- Carries two motor-driven resin pumps side by side below their tanks.
- Datum: partition face x = 0, inner face of the front bench leg y = 0, cabinet floor z = 0.
- The partition supports the left edge; the bench legs at y = 0 and y = 862 support the ends.
- Four mounting pads, 30 x 60 x 10 mm, are centred at x = 70 and 134, y = 227 and 637. Their undersides must lie at z = 58.5.
- Each pump set weighs 5.5 kg and can react 9 N m.
- A drip tray slides out beneath, up to z = 33.
- Strainer bowls hang from x = 197 onward and unscrew downward.
- 60 a year; resin drips are likely.

Three edges can be welded to neighbours, but the fourth spans 862 mm freely. That edge decides the shape: a plate with its free edge folded down.

It is 4 mm S235, laser cut and bent once. The top is 162 mm wide. The pads end at x = 149, so they sit on flat metal before the bend, and the strainers stay 35 mm away.

The lip is 22 mm deep. The pumps' weight, 108 N, acts 102 mm out on the 162 mm shelf, so the lip takes at most 108 x 102 / 162 = 68 N. If that acted at mid-span on the lip alone, it would sag 68 x 862³ / (48 x 210,000 x 3,550) = 1.2 mm; the top plate makes it stiffer. The same strip lying flat would sag thirty times as far. The lip ends at z = 36.5, 3.5 mm above the tray. Both pumps' 9 N m, if all of it reached the shelf, would add 2 x 9,000 / 162 = 111 N to the lip and bring that sag to 3.2 mm, still clear of the tray. In fact each pump and its drive are bolted to one housing, which holds nearly all of this torque within the set.

CAD program (OpenSCAD, mm):

```openscad
// Pump shelf. The origin here is at x = 102, y = -244, z = 58.5 from the brief's datum; z = 0 is the top face.

$fn = 96;

THICK = 4;
X_CONSOLE = 1063;
BENCH_YS = [240, 1110];
X_PUMP = 1165;
SHELF_RIGHT = 1225;
LIP = 22;
BEND_RADIUS = THICK;  // inside the bend

right = SHELF_RIGHT - X_PUMP;
left = X_CONSOLE - X_PUMP;

// Points along an arc from angle a to angle b.
function arc(centre, radius, a, b) =
    let (steps = ceil($fn * abs(b - a) / 360))
    [for (i = [0:steps])
        let (angle = a + (b - a) * i / steps)
        centre + radius * [cos(angle), sin(angle)]];

// The (x, z) section of the bent sheet: the shelf and its lip, turned down at the right.
module section() {
    outer = BEND_RADIUS + THICK;
    centre = [right - outer, -outer];
    polygon(concat(
        [[right, -LIP]],
        arc(centre, outer, 0, 90),
        [[left, 0], [left, -THICK]],
        arc(centre, BEND_RADIUS, 90, 0),
        [[right - THICK, -LIP]]
    ));
}

translate([0, BENCH_YS[1] - THICK, 0])
    rotate([90, 0, 0])
        linear_extrude(height = BENCH_YS[1] - BENCH_YS[0] - 2 * THICK)
            section();
```
